At the ends of an infeed belt for flower pots, side plates carry the drum's bearings and set the belt's tension. Take the drum's axis as datum. The oval bearing, for a 20 mm shaft, has two M10 bolts 45 mm above and below. The belt bed offers two M6 screws at the axis's height, 95 and 145 mm inward. From there the drum must move 20 mm outward to tension the belt and 8 mm inward to slip it on. The belt runs round the drum at a radius of 32 mm, and fingers must not reach that nip from the side. A cover below takes two M5 screws, 68 mm inward and 14 mm above and below. The belt pulls about 0.5 kN on each plate. Water and peat are everywhere. 120 a year.

Water and peat call for stainless, so I cut the plate from 5 mm 304 by laser. It has a broad head and a narrow tail. The head is 120 mm high and runs from 38 mm outside the axis to 54 mm inside. It overlaps the belt's curve everywhere, by at least 6 mm at the nose, and so shuts the nip from the side.

The tail, 52 mm high, reaches 180 mm inward and carries two slots, 40 by 6.6 mm. I centre them 8 mm beyond the screws, because tensioning needs more travel than fitting. The drum can go 24.7 mm outward and 8.7 mm inward. Two screws in line keep the plate straight while it slides.

A 32 mm hole clears the shaft, and the bearing's bolts pass through 11 mm holes. The cover's M5 threads are tapped into the plate, one diameter deep.

The part in build123d (millimetres):

```python
"""Bearing cheek."""

from build123d import *

LEFT, RIGHT = -1, 1
SIDES = (LEFT, RIGHT)
CLEAR = {4: 4.5, 5: 5.5, 6: 6.6, 8: 9, 10: 11, 12: 13.5, 14: 16}
UCFL204 = (20, 113, 60, 90, 12, 12, 25.5, 33.3, 28.2, 6, 29.2)
DRUM_JOURNAL = 20
CHEEK_T, CHEEK_L, CHEEK_SCREWS, CHEEK_SLOT, CHEEK_PULL = 5, 180, (95, 145), 40, 8
CHEEK_HEAD = (54, 60)
NIP_SCREWS = [(68, -14), (68, 14)]


def outline(points, r=0):
    """A flat outline through points, its corners rounded by r."""
    with BuildSketch(mode=Mode.PRIVATE) as shape:
        with BuildLine():
            Polyline(*points, close=True)
        make_face()
        if r:
            fillet(shape.vertices(), r)
    return shape.sketch


def patch(x0, x1, y0, y1, r=0):
    return outline([(x0, y0), (x1, y0), (x1, y1), (x0, y1)], r)


def holes(points, way, d, depth, point=False):
    """Holes from points along way; a blind one ends in the drill's point."""
    places = [Plane(origin=p, z_dir=way) for p in points]
    add([Solid.make_cylinder(d / 2, depth, place) for place in places], mode=Mode.SUBTRACT)
    if point:
        add([Solid.make_cone(d / 2, 0, 0.3 * d, place.offset(depth)) for place in places], mode=Mode.SUBTRACT)


def through(points, d, t):
    """Holes through a flat piece that lies on z = 0."""
    holes([(x, y, -1) for x, y in points], (0, 0, 1), d, t + 2)


Z = Vector(0, 0, 1)


def cheek_blank(nose):
    with BuildSketch(mode=Mode.PRIVATE) as blank:
        add(patch(-nose, CHEEK_HEAD[0], -CHEEK_HEAD[1], CHEEK_HEAD[1], 4))
        add(patch(0, CHEEK_L, -26, 26, 6))
        with Locations(NIP_SCREWS):
            Circle(5 / 2, mode=Mode.SUBTRACT)
        with Locations([(x + CHEEK_PULL, 0) for x in CHEEK_SCREWS]):  # the slots tension the belt
            SlotOverall(CHEEK_SLOT, CLEAR[6], mode=Mode.SUBTRACT)
    return blank.sketch


with BuildPart() as cheek:
    extrude(cheek_blank(38), amount=CHEEK_T, dir=Z)
    through([(0, 0)], DRUM_JOURNAL + 12, CHEEK_T)
    through([(0, k * UCFL204[3] / 2) for k in SIDES], CLEAR[10], CHEEK_T)

result = cheek.part
```
